A drone's deck has a 200 mm round hatch over its power board. One removable part is to span it and carry the electronics. Datum: the hatch's centre, x forward.

- Threaded pillars under the deck at (±102, ±36), M4.
- Flight controller, 76 x 44 mm, at the centre. Radio, 70 x 46 mm, 8 W, at (0, -83), cooled through its base. Receiver, 44 x 28 mm, at (-75, -22).
- A 96 mm square board centred at (0, 104), with M3 posts 4 mm in from its edges, screwed on from below. The deck has 7 mm holes at (±44, 148) for the screw heads that lie outside the hatch.
- Plugs pass down at (59, 0), 4 x 17 mm, and in a row from x = 4 to 26 at y = 33.
- Leads that stay in place rise at (92, 0) and (-95, 0).
- 7 mm hexagon battery posts at (±55, ±95); screw heads, 7.6 mm, at (±15, 116).
- 3 g landings; 150 a year.

The radio's 8 W has to spread, so the shelf is aluminium: 5052 sheet, 1.9 mm thick, laser-cut and left flat. Plastic would keep the heat under the radio.

The middle is 218 mm wide and takes four M4 screws into the pillars. Towards the ends it narrows to 99 mm and passes between the battery posts with about 1.5 mm to spare on each side. It runs from y = -110 to 154, far enough for the radio and the square board.

Leads that stay in place lie in notches open to the edge, so the shelf lifts off without unplugging them below. Plugs that are pulled first go through closed windows: 18 x 30 mm for the large one, and 38 x 18 mm for the row of three. Two 9 mm holes clear the deck's screw heads. Inside corners are rounded, which is kinder to the leads.

The part in CadQuery (millimetres):

```python
"""Avionics shelf. It spans the hatch. The leads of gimbal and button lie in open notches, and the plugs of loom and feeds pass through windows."""

import math
import cadquery as cq

CLEAR = {3: 3.4, 4: 4.5, 5: 5.5}  # ISO 273, medium
BUTTON_HEAD = {3: (5.7, 1.65, 2), 4: (7.6, 2.2, 2.5), 5: (9.5, 2.75, 3)}  # ISO 7380: across, high, key
LEG_BEARINGS = (90, 270)
LEG_SPACER_R = 116
BLOCK_SCREW_Y = 15
LOOM_AT = (59, 0)
FEED_X, FEED_Y = {"A": 4, "B": 15, "payload": 26}, 33  # three feeds, each behind its own fuse
SUPPLY, SUPPLY_Y, SUPPLY_EDGE = (96, 96), 104, 4
SHELF_T, SHELF_SCREW, SHELF_NOTCH = 1.9, (102, 36), (80, 20)
SHELF_END, SHELF_WAIST, SHELF_SIDE, SHELF_SPAN = 109, 44, (49.5, 84), (-110, 154)


def turned(point, angle):
    """A point turned about the origin."""
    c, s = math.cos(math.radians(angle)), math.sin(math.radians(angle))
    return (c * point[0] - s * point[1], s * point[0] + c * point[1])


def tab(root, reach, middle, width):
    """Corners of a tab or notch on a side that runs along +y."""
    low, high = middle - width / 2, middle + width / 2
    return [(root, low), (reach, low), (reach, high), (root, high)]


def window(width, height, radius, at):
    """A cutter for a window with rounded corners."""
    return (
        cq.Workplane("XY")
        .box(width, height, SHELF_T, centered=(True, True, False))
        .edges("|Z")
        .fillet(radius)
        .translate((*at, 0))
    )


SOCKET_SCREWS = [(LEG_SPACER_R, side * BLOCK_SCREW_Y) for side in (-1, 1)]
LEG_SPACERS = [turned(p, a) for a in LEG_BEARINGS for p in SOCKET_SCREWS]
SHELF_SCREWS = [(i * SHELF_SCREW[0], j * SHELF_SCREW[1]) for i in (-1, 1) for j in (-1, 1)]
SUPPLY_SCREWS = [(i * (SUPPLY[0] / 2 - SUPPLY_EDGE), j * (SUPPLY[1] / 2 - SUPPLY_EDGE)) for i in (-1, 1) for j in (-1, 1)]
SUPPLY_POSTS = [(x, SUPPLY_Y + y) for x, y in SUPPLY_SCREWS]

side, shoulder = SHELF_SIDE
half = [(side, SHELF_SPAN[0]), (side, -shoulder), (SHELF_END, -SHELF_WAIST), *tab(SHELF_END, SHELF_NOTCH[0], 0, SHELF_NOTCH[1]),
        (SHELF_END, SHELF_WAIST), (side, shoulder), (side, SHELF_SPAN[1])]

shelf = cq.Workplane("XY").polyline(half + [(-x, y) for x, y in half[::-1]]).close().extrude(SHELF_T)

# outer corners, then the mouths and the floors of the notches
shelf = shelf.edges("|Z").filter(lambda e: abs(e.Center().y) > SHELF_WAIST - 1).fillet(6)
shelf = (
    shelf.edges("|Z")
    .filter(lambda e: abs(e.Center().x) > SHELF_END - 1 and abs(e.Center().y) < SHELF_NOTCH[1] / 2 + 1)
    .fillet(3)
)
shelf = (
    shelf.edges("|Z")
    .filter(lambda e: abs(e.Center().x) < SHELF_NOTCH[0] + 1 and abs(e.Center().y) < SHELF_NOTCH[1] / 2 + 1)
    .fillet(8)
)

shelf = shelf.cut(window(18, 30, 8, LOOM_AT)).cut(window(38, 18, 8, (FEED_X["B"], FEED_Y)))

shelf = (
    shelf.faces(">Z")
    .workplane(origin=(0, 0, SHELF_T))
    .pushPoints(SHELF_SCREWS)
    .hole(CLEAR[4])
    .pushPoints(SUPPLY_POSTS)
    .hole(CLEAR[3])
    .pushPoints(LEG_SPACERS[:2])
    .hole(BUTTON_HEAD[4][0] + 2 * 0.7)
)

result = shelf
```
